- Job: the tub of a freezer box for 81 vials. Datum: middle of the rim's plane, z up.
- Vials: 12.4 mm bodies, 9 x 9 at 14.2 mm, 6 N in all, standing at z = -49.5. A grid above lets them tilt 4 degrees about z = 7.4; 2 are allowed.
- Grid: 133 mm square, rests on the rim at z = 0. At ±33.3 mm along each side, 10 mm wide tabs (front, back) and hooks (left, right) hang inside, outer faces 64.6 mm from the middle. Hook barbs are 9 mm wide, with shoulders at z = -6.2 and tips at 65.55 mm; thumbnails must reach them.
- Lid of the box below: slots 15.5 x 2.4 mm, mouths 0.4 mm wider all round, centred 61.8 mm out and ±46 mm along each side. Its vents stay open.
- Stack load: 32 N. Room below the rim: 55 mm.
- -196 to 121 °C; liquid nitrogen must drain.
- Moulds: outward slides only, cold sprue.
- 100,000 a year.

The tub must stay tough at -196 °C and stiff at 121 °C, so it is injection moulded in polycarbonate. Walls of 1.6 mm with 0.5 degree of draft leave 129.6 mm inside the rim, about 0.2 mm beside each tab and hook.

A peg stands at each corner of each place. Its 45 degree point, 7 mm up, catches a foot up to 3.6 mm off centre, where 3.5 mm can occur. The rib ends leave 13.1 mm clear, so the lean stays under 2 degrees. The pegs stand apart on a flat floor, so liquid runs between them to nine drains. The middle drain, 5 mm wide, is drilled where the cold sprue stood.

The hooks latch in four eyes, 11 x 4 mm, with their upper edges 0.2 mm above the barbs' shoulders. They pass right through the wall, so outward slides form them and a thumbnail can press the barbs back.

Four feet, 2 mm high, enter the slots below. Heels 22 mm long bridge the slots' 16.3 mm mouths and keep a 0.8 mm gap for the vents.

The model, in CadQuery:

```python
"""Base. Origin: the middle of the floor's underside."""

import cadquery as cq

CORNER = 4
PLACES, PITCH = 9, 14.2
DRAFT = 0.5
CATCH_X = 33.3  # the grid's hooks and their eyes, from the middle of a side
STACK_X, STACK_Y = 46, 61.8  # lid slots, and the feet that enter them
BASE_SIDE, BASE_EDGE = 132.8, 2.5
BASE_H = 51
BASE_WALL, FLOOR = 1.6, 1.5
FOOT_L, FOOT_W, FOOT_H, FOOT_DRAFT = 14.5, 1.8, 2, 5  # two at the left and two at the right
HEEL_L, HEEL_H = 22, 0.8  # bridges the slot of the lid below, and keeps drains and vents open in a stack
PEG_SPAN, PEG_T, PEG_H, PEG_TIP = 7, 1.1, 7, 0.5  # four leave 13.1 clear round a vial's foot
DRAIN_D, DRAIN_X, DRAIN_Y = 4, 1.5 * PITCH, 4 * PITCH  # between the places
MID_DRAIN_D, MID_DRAIN_X = 5, PITCH / 2  # between two places, drilled where the sprue stood
EYE_W, EYE_H, LEDGE_DROP = 11, 4, 6  # a barb latches in it, and is pressed back through it to free the grid
WINDOW_CORNER = 0.7
BASE_INSIDE = BASE_SIDE / 2 - BASE_WALL
EYE_Z = BASE_H - LEDGE_DROP - EYE_H / 2


def peg():
    """Two crossed ribs, standing on z = 0. Their point leads the feet of four vials down to their ends, which locate them."""
    rib = cq.Workplane().rect(PEG_SPAN, PEG_T).extrude(PEG_H, taper=DRAFT)
    point = (
        cq.Workplane()
        .rect(PEG_TIP + 2 * PEG_H, PEG_TIP + 2 * PEG_H)
        .extrude(PEG_H, taper=45)
    )
    return (
        rib.union(rib.rotate((0, 0, 0), (0, 0, 1), 90))
        .intersect(point)
        .rotate((0, 0, 0), (0, 0, 1), 45)
    )


cross = peg()
pegs = (
    cq.Workplane(origin=(0, 0, FLOOR))
    .rarray(PITCH, PITCH, PLACES + 1, PLACES + 1)
    .eachpoint(lambda loc: cross.val().moved(loc), useLocalCoordinates=True)
)
rim = cq.Workplane(origin=(0, 0, BASE_H))
room = (
    rim.placeSketch(
        cq.Sketch().rect(2 * BASE_INSIDE, 2 * BASE_INSIDE).vertices().fillet(CORNER - BASE_WALL)
    )
    .extrude(FLOOR - BASE_H, taper=DRAFT)
    .faces("<Z")
    .edges()
    .fillet(BASE_WALL / 2)
    .cut(pegs)
)

base = (
    cq.Workplane(origin=(0, 0, BASE_H))
    .placeSketch(cq.Sketch().rect(BASE_SIDE, BASE_SIDE).vertices().fillet(CORNER))
    .extrude(-BASE_H, taper=DRAFT)
    .faces("<Z")
    .edges()
    .fillet(BASE_EDGE)
)

# Stacking feet, each on its heel
for length, height in ((HEEL_L, HEEL_H), (FOOT_L, FOOT_H)):
    base = base.union(
        cq.Workplane()
        .rarray(2 * STACK_Y, 2 * STACK_X, 2, 2)
        .slot2D(length, FOOT_W, 90)
        .extrude(-height, taper=FOOT_DRAFT)
    )

# Drains, and eyes for the grid's hooks
drains = (
    cq.Workplane()
    .rarray(2 * DRAIN_X, 2 * DRAIN_Y, 2, 2)
    .circle(DRAIN_D / 2)
    .rarray(2 * DRAIN_Y, 2 * DRAIN_X, 2, 2)
    .circle(DRAIN_D / 2)
    .pushPoints([(MID_DRAIN_X, 0)])
    .circle(MID_DRAIN_D / 2)
    .extrude(FLOOR)
)
eyes = (
    cq.Workplane("YZ", origin=(0, 0, EYE_Z))
    .rarray(2 * CATCH_X, 1, 2, 1)
    .rect(EYE_W, EYE_H)
    .extrude(BASE_SIDE / 2, both=True)
    .edges("|X")
    .fillet(WINDOW_CORNER)
)
base = base.cut(drains).cut(eyes)

# The room, with a peg at each corner of each place
result = base.cut(room)
```
